Each hip's yaw drive is a round aluminium case, 107 mm across, standing upright with its inboard half in a hollow of the pelvis. Hold it there from the outboard side, so that it can be taken out without opening the drive.

Take the drive's axis and your part's middle height as datum. The pelvis ends in a flat face 0.5 mm inboard of the axis, reaching 64 mm fore and aft, 26 mm up and 28 mm down. It has six M4 threads, 11 mm deep, at 58.5 mm fore and aft and at heights of -13, 0 and 13 mm.

The drive turns the leg with 220 N m at peak, and the leg can tilt it sideways with as much again. A dowel in the pelvis already sets its angle. Two per robot, outdoors.

It has to pull the case into the pelvis, not just enclose it. The clamp is a half ring with two ears, ending 0.5 mm short of the axis. That leaves a 1 mm slit to the pelvis, so the screws tighten on the drive.

Six M4 at 3 kN each hold 2 x 0.15 x 18,000 x 0.0535 = 289 N m by friction, against 220. The dowel is left in reserve.

Against tilting, length along the axis counts. The clamp is 52 mm high, almost the whole face. Over two thirds of that, 220 N m is a couple of about 6.3 kN, spread over the ring and its ears.

It is milled from 7075 and anodised. The ring is 8.5 mm thick and the ears 13.5 mm. The heads are sunk 4.5 mm and bear on 9 mm of metal. Both rims have a 5 mm bevel.

The model, in CadQuery:

```python
"""Pelvis clamp. Here x points outboard, y runs fore and aft, and z is up; FORE and LEFT only name the x and y axes."""

import math
import cadquery as cq

CLEARANCE = {4: 4.5}
COUNTERBORE = {4: 8.2}
SLIT = 1

bore = 107
outside = 124
width = 52
bevel = 5
span = 58.5
ear = (14, 64)
seat = 9.5
rows = (-13, 0, 13)
screw = (4, 20)
ear_fillet = 4.2


def clearance_holes(well):
    """Through holes for a set of screws, with a counterbore `well` deep."""
    seats = [(y, z) for y in (-span, span) for z in rows]
    plane = cq.Workplane("YZ", origin=(seat, 0, 0))
    holes = plane.pushPoints(seats).circle(CLEARANCE[screw[0]] / 2).extrude(-(seat + SLIT / 2 + 0.5))
    heads = plane.pushPoints(seats).circle(COUNTERBORE[screw[0]] / 2).extrude(well)
    return holes.union(heads)


def clamp_outline():
    """Half a disc on the +x side, with two ears."""
    r = outside / 2
    x, y = ear
    # centre of the fillet between ear and disc, and where it meets the disc
    fx = x + ear_fillet
    fy = math.sqrt((r + ear_fillet) ** 2 - fx**2)
    tx, ty = (v * r / (r + ear_fillet) for v in (fx, fy))
    return (
        cq.Workplane("XY", origin=(0, 0, -width / 2))
        .moveTo(SLIT / 2, -y)
        .lineTo(x, -y)
        .lineTo(x, -fy)
        .tangentArcPoint((tx, -ty), relative=False)
        .threePointArc((r, 0), (tx, ty))
        .tangentArcPoint((x, fy), relative=False)
        .lineTo(x, y)
        .lineTo(SLIT / 2, y)
        .close()
    )


w = width / 2
top, wide = outside / 2 - bevel, outside / 2 + bevel
bevelled = (
    cq.Workplane("XZ")
    .polyline([(0, -w), (top, -w), (wide, 2 * bevel - w), (wide, w - 2 * bevel), (top, w), (0, w)])
    .close()
    .revolve(360, (0, 0), (0, 1))
)

strap = (
    clamp_outline()
    .extrude(width)
    .intersect(bevelled)
    .cut(cq.Workplane("XY").circle(bore / 2).extrude(w, both=True))
    .cut(clearance_holes(well=32))
)

result = strap
```
